In a receipt printer, a rubber roller 10 mm across and 77.4 long pulls paper past a print head that presses along it with up to 20 N, and it must stay straight within 0.05 mm for even print. The shaft inside it turns in two bushes of 2.56 bore, which reach from 39.1 to 46 mm each side of the middle and are held at 44.3. Beyond the right-hand bush, from 46.1 to 48.6, it carries a plastic gear with a D-shaped bore of 2.24, flat 0.8 from the axis, which brings up to 88 N mm. The rubber is cured onto the shaft in a hot mould. Damp air reaches it; 50,000 are needed a year.

Straightness sets the core. At 5 mm the shaft bows 5 x 20 x 88.6³ / (384 x 193,000 x 30.7) = 0.03 mm; at 4 mm it would be 0.07, over the limit. The core is 78 long, slightly more than the rubber, and is left at bar size.

Only the ends are turned, to journals of 2.5. At the shoulder, 10 N on 5.3 mm gives 35 MPa, which is little for steel. I choose stainless 303, which cuts freely, does not rust in damp air and stands the curing heat.

The gear's seat is 2.3 across and knurled, so it presses into the 2.24 bore. A flat milled 0.8 from the axis carries the torque, since a plastic press fit alone may relax. The seat is smaller than the journal, so the bush slides on over it. Both ends are chamfered 0.3 to lead bush and gear on.

CAD program (CadQuery, mm):

```python
"""Platen shaft."""

import cadquery as cq

CORE_D = 5
CORE_HALF = 39
AXLE_D, AXLE_ENDS = 2.5, (-46.8, 48.6)
GEAR_SEAT_D, FLAT_AT = 2.3, 0.8  # knurled
PLATEN_GEAR_W = 2.5

(left, right), r, core, seat = AXLE_ENDS, AXLE_D / 2, CORE_D / 2, GEAR_SEAT_D / 2
step = right - PLATEN_GEAR_W

shaft = (
    cq.Workplane("XZ")
    .polyline([(0, left), (r - 0.3, left), (r, left + 0.3), (r, -CORE_HALF), (core, -CORE_HALF), (core, CORE_HALF), (r, CORE_HALF), (r, step - 0.3),
               (seat, step), (seat, right - 0.3), (seat - 0.3, right), (0, right)])
    .close()
    .revolve(360, (0, 0), (0, 1))
)
flat = (
    cq.Workplane("XY")
    .box(CORE_D, CORE_D, PLATEN_GEAR_W, centered=(False, True, False))
    .translate((FLAT_AT, 0, step))
)

result = shaft.cut(flat)
```
